This part keeps a swinging clamp arm central between two fixed steel cheeks, one part on each side of the arm. The arm is 15 mm wide and turns through 63 degrees on a 10 mm pin, the cheeks are 30 mm apart, and the arm should have about 0.4 mm of side play in all. A 12 mm plain bush, flush with the arm's sides, sits in a seat whose chamfer opens to 13 mm; moving links pass 13 mm from the pin's axis. Side load is some 15 N, no one will grease it, emulsion reaches it, and the need is four a year.

The spacer rubs on a steel arm and gets no grease, so it is phosphor bronze, which runs on steel without seizing and stands the emulsion. It is a plain ring, turned and drilled from bar.

Each gap is (30 − 15) / 2 = 7.5 mm. The ring is 7.3 mm long, which leaves 0.2 mm a side and 0.4 mm in all.

The outside is 15 mm. After its 0.3 mm chamfer the face is still 14.4 mm across, so it reaches past the 13 mm chamfer of the bush's seat and bears on the arm's steel as well as on the bush. It also stays 5.5 mm clear of the passing links.

The bore is 10.2 mm, a loose fit on the pin. The ring only has to fill the gap; the bush does the guiding.

CAD program (OpenSCAD, mm):

```openscad
// Pivot spacer.

$fn = 96;

PIN = 10;
ARM_W = 15;
CHEEK_X = 15;
SPACER_D = 15;
PLAY = 0.2;

// A round piece from its half section (radius, z).
module turned(profile) {
    rotate_extrude()
        polygon(profile);
}

function sleeve(outer, bore, long, edge = 0.3) = [
    [bore / 2, 0],
    [outer / 2 - edge, 0],
    [outer / 2, edge],
    [outer / 2, long - edge],
    [outer / 2 - edge, long],
    [bore / 2, long]
];

SPACER_PROFILE = sleeve(SPACER_D, PIN + 0.2, CHEEK_X - ARM_W / 2 - PLAY);

turned(SPACER_PROFILE);
```
